Four of these join the frame of a cabinet door, 555 x 1,080 mm, so 2,400 a year. At each corner an upright and a cross bar meet at right angles. Both are the same hollow aluminium bar, 25 mm wide in the door's plane and 21 mm deep, sawn square. The bore is 21 x 17 mm. The outer front edge has an 8 mm radius, and the bore follows it with 6 mm. Each bar stops 25 mm short of the door's outer edge, and the piece has to fill that corner flush.

The door weighs about 4.5 kg and hangs from one side. Its sag puts about 22 N x 530 mm / 4 = 3 N m on each corner. Air must not get into the bars here, since they border a dried space. People brush past the shut door, so no sharp corners in front. We have no welding bay. It is wiped with water, and has to stand -20 to 70 °C.

At 2,400 a year a mould pays, and glass-filled PA6 gives a stiff corner that can be bonded into the bars without welding.

A 25 x 25 x 21 mm block carries two pegs, each 25 mm long and 20.7 x 16.7 mm at its root, which leaves 0.15 mm a face for glue. Because both bars have the same section, the piece can be turned to fit any of the four corners, and one mould serves.

Everything draws along one peg. That peg has walls of about 2 mm and is cored right into the block, down to a closed 4 mm floor that keeps air out. The other peg is pocketed from both mould halves and keeps its walls, a rib and a web. So there is no solid lump and there are no side cores. But the core runs straight, which leaves the block's walls about 4.5 mm thick, over twice the peg's: they set the cooling time and can sink a little, so the gate belongs on the block. Faces along the draw have 0.6 degrees of draft.

The cored peg's root radius, 0.6 mm, is sunk into the block so that the bar still seats flat. The three outer edges that meet in front are rounded by 7.5 to 8 mm.

The part in CadQuery (millimetres):

```python
"""Door corner."""

import cadquery as cq

TUBE = 25
WALL = 2
DIE_R = 0.5
PEG, PEG_IN, PEG_WALL, PEG_RIB = 25, WALL + 0.15, 3, 1.5  # the pegs' play is their glue line
CORE_WALL, CORE_R, ROOT_R, BLOCK_FLOOR, DRAFT = 2, 1.2, 0.6, 4, 0.6
DOOR_T, DOOR_R = 21, 8
BOTH = (-1, 1)


def oblong(z, depth, inset, edge_r, least_r):
    """A line that runs round inside a tube's outline."""
    first_r = max(edge_r - inset, least_r)
    right, back = TUBE - inset, depth - inset
    return (
        cq.Workplane("XY", origin=(0, 0, z))
        .moveTo(inset + first_r, inset)
        .lineTo(right - least_r, inset)
        .tangentArcPoint((right, inset + least_r), relative=False)
        .lineTo(right, back - least_r)
        .tangentArcPoint((right - least_r, back), relative=False)
        .lineTo(inset + least_r, back)
        .tangentArcPoint((inset, back - least_r), relative=False)
        .lineTo(inset, inset + first_r)
        .tangentArcPoint((inset + first_r, inset), relative=False)
        .close()
    )


def ribbed_peg(depth, edge_r):
    """A peg along x: two walls, a rib and a web, pocketed from both halves of the mould."""
    wide, high = depth - 2 * PEG_IN, TUBE - 2 * PEG_IN
    pocket = (wide - PEG_RIB) / 2 - PEG_WALL
    peg = (
        cq.Workplane("XY", origin=(TUBE, depth / 2, TUBE / 2))
        .polyline([
            (-1, -wide / 2), (PEG - 1, -wide / 2), (PEG, 1 - wide / 2),
            (PEG, wide / 2 - 1), (PEG - 1, wide / 2), (-1, wide / 2),
        ])
        .close()
        .extrude(high / 2, both=True, taper=DRAFT)
    )
    for y, z in ((0, 0), (depth, 0), (0, TUBE), (depth, TUBE)):
        edge = cq.selectors.NearestToPointSelector((TUBE + PEG / 2, y, z))
        peg = peg.edges(edge).fillet(DIE_R if y or z else max(edge_r - WALL, DIE_R))
    for s in BOTH:
        pockets = (
            cq.Workplane("XY", origin=(TUBE + (PEG - PEG_WALL) / 2, depth / 2, TUBE / 2 + s * CORE_WALL / 2))
            .rarray(1, pocket + PEG_RIB, 1, 2)
            .rect(PEG - PEG_WALL - 0.4 - 2 * CORE_R, pocket - 2 * CORE_R)
            .offset2D(CORE_R)
            .extrude(s * high / 2, taper=-DRAFT)
        )
        peg = peg.cut(pockets)
    return (
        peg.faces("|Z")
        .filter(lambda web: abs(web.Center().z - TUBE / 2) < CORE_WALL)
        .edges()
        .fillet(ROOT_R)
    )


depth = DOOR_T
edge_r = DOOR_R

block = (
    cq.Workplane("XY", origin=(0, 0, TUBE / 2))
    .moveTo(edge_r, 0)
    .lineTo(TUBE, 0)
    .lineTo(TUBE, depth)
    .lineTo(0, depth)
    .lineTo(0, edge_r)
    .tangentArcPoint((edge_r, 0), relative=False)
    .close()
    .extrude(TUBE / 2, both=True, taper=DRAFT)
)
block = (
    block.faces("<Z")
    .edges()
    .filter(lambda e: min(e.Center().x, e.Center().y) < edge_r)
    .fillet(edge_r - 0.5)
)

# a sunk radius round the upright peg's root
root = oblong(TUBE, depth, PEG_IN - ROOT_R, edge_r, CORE_R + ROOT_R)
groove = (
    cq.Workplane("YZ", origin=(edge_r, PEG_IN - ROOT_R, TUBE))
    .circle(ROOT_R)
    .sweep(root, transition="transformed")
)
block = block.cut(groove)

block = block.union(ribbed_peg(depth, edge_r))
block = block.union(oblong(TUBE, depth, PEG_IN, edge_r, CORE_R).extrude(PEG, taper=DRAFT))

core = oblong(TUBE + PEG, depth, PEG_IN + CORE_WALL, edge_r, CORE_R).extrude(
    BLOCK_FLOOR - TUBE - PEG, taper=DRAFT
)
block = block.cut(core)
block = (
    block.faces(cq.selectors.NearestToPointSelector((TUBE / 2, depth / 2, BLOCK_FLOOR)))
    .edges()
    .fillet(ROOT_R)
)

result = block
```
